Where a robot's cables come up through its turning column, they need a hood against spatter and knocks from behind.

Datum: the column's axis and the top of its base plate; "behind" is away from the arm.
- Plate: 14 mm thick, with a flat rear edge 192 mm behind the axis
- Cable slot: 48 mm front to back and 130 mm wide, its centre 138 mm behind
- Main conduit: 33 mm across; passes 140 mm behind, 45 mm to the right and 23 mm up, then leaves to the right
- A thinner sleeve, about 14 mm, rises straight up 148 mm behind, near the middle
- The hood must come off with the cables in place
- It turns with the column; no load but knocks
- 600 a year

The hood has to close the rear and stay open where cables leave. One piece of 2 mm DC01 does it: laser cut, two walls folded down, then powder coated. Steel stands spatter and knocks.

The top sheet lies 53 mm above the plate, which leaves 13.5 mm over the conduit. The rear wall reaches down over the plate's edge, and two M5 screws 50 mm apart hold it there. The hood therefore pulls off backward without disturbing a cable.

The second wall slants round the right rear corner. It ends 2 mm above the plate, since its rear third stands over it; the rest hangs outside the plate's slanting edge, by about 20 mm at the front end. The side beyond is left open for the conduit.

In the middle the top sheet stops 162 mm behind the axis, so the thin sleeve rises past it with about 7 mm to spare. The corners on that front edge are rounded by 3 to 10 mm, because cables move near them.

CAD program (build123d, mm):

```python
"""Cable guide. The column's axis is x = y = 0, with the arm toward +x and right toward -y.
z = 0 is the underside of the top sheet, 53 above the plate; PLATE_Z and GUIDE_Z are heights above the robot's foot."""

import math
from collections import namedtuple
from build123d import *

SHEET = 2
CLEAR = {3: 3.4, 4: 4.5, 5: 5.5, 6: 6.6, 8: 9, 10: 11, 12: 14}
PLATE_Z = (215, 229)
PLATE_REAR = -192
GUIDE = [(PLATE_REAR + SHEET, 45), (PLATE_REAR + SHEET, -40), (-166, -92), (-108, -52, 3), (-162, -30, 10), (-162, 45, 4)]
GUIDE_Z = 282
GUIDE_SCREWS = 50
SUBTRACT = Mode.SUBTRACT


def rear(x, y=0, z=0):
    return Plane((x, y, z), (0, 1, 0), (-1, 0, 0))


def outline(points):
    """A face through corners (x, y) or (x, y, radius)."""
    edges, ends = [], []
    if sum(a[0] * b[1] - a[1] * b[0] for a, b in zip(points, points[1:] + points[:1])) < 0:
        points = points[::-1]
    for before, here, after in zip(points[-1:] + points[:-1], points, points[1:] + points[:1]):
        p, r = Vector(here[:2]), here[2] if len(here) > 2 else 0
        u, v = (Vector(before[:2]) - p).normalized(), (Vector(after[:2]) - p).normalized()
        half = math.radians(u.get_angle(v)) / 2
        ends.append((p + u * (r / math.tan(half)), p + v * (r / math.tan(half))))
        if r:
            edges.append(Edge.make_three_point_arc(ends[-1][0], p + (u + v).normalized() * (r / math.sin(half) - r), ends[-1][1]))
    edges += [Edge.make_line(a[1], b[0]) for a, b in zip(ends, ends[1:] + ends[:1]) if (a[1] - b[0]).length > 1e-5]
    return Face(Wire.combine(edges, 1e-4)[0])


def prism(points, z0, z1, at=Plane.XY):
    return at.location * Solid.extrude(Pos(0, 0, z0) * outline(points), (0, 0, z1 - z0))


def turned(profile, at=Plane.XY):
    """A solid of revolution through corners (diameter, z) or (diameter, z, radius)."""
    return at.location * Solid.revolve(Plane.XZ * outline([(p[0] / 2, *p[1:]) for p in profile]), 360, Axis.Z)


def rod(d, z0, z1, at=Plane.XY, bore=0):
    return turned([(bore, z0), (d, z0), (d, z1), (bore, z1)], at)


Taps = namedtuple("Taps", "name on at d depth")


def places(f, lift=0):
    return [f.on.location * Pos(x, y, lift) for x, y in f.at]


GUIDE_TAPS = Taps("guide screws", rear(PLATE_REAR, 0, sum(PLATE_Z) / 2), [(-GUIDE_SCREWS / 2, 0), (GUIDE_SCREWS / 2, 0)], 5, 12)
GUIDE_WALLS = (PLATE_Z[0] + 1, PLATE_Z[1] + 2)


def guide_walls():
    """Each wall of the guide: a plane at its end on the top's edge (x outward, y up), its length and its height."""
    for a, b, foot in zip(GUIDE, GUIDE[1:], GUIDE_WALLS):
        along = (Vector(b[:2]) - Vector(a[:2])).normalized()
        yield Plane(Vector(b[:2]) - along * 3, (along.Y, -along.X, 0), -along), math.dist(a[:2], b[:2]) - 6, GUIDE_Z - foot


with BuildPart() as part:
    extrude(outline(GUIDE), SHEET, dir=(0, 0, 1))
    for on, length, height in guide_walls():
        add(prism([(-1, 0), (SHEET, 0, SHEET), (SHEET, -height), (2 * SHEET, -height), (2 * SHEET, SHEET, 2 * SHEET), (-1, SHEET)], 0, length, on))
    add([rod(CLEAR[5], -1, 3, Plane(Pos(0, 0, -GUIDE_Z) * p)) for p in places(GUIDE_TAPS)], mode=SUBTRACT)

result = part.part
```
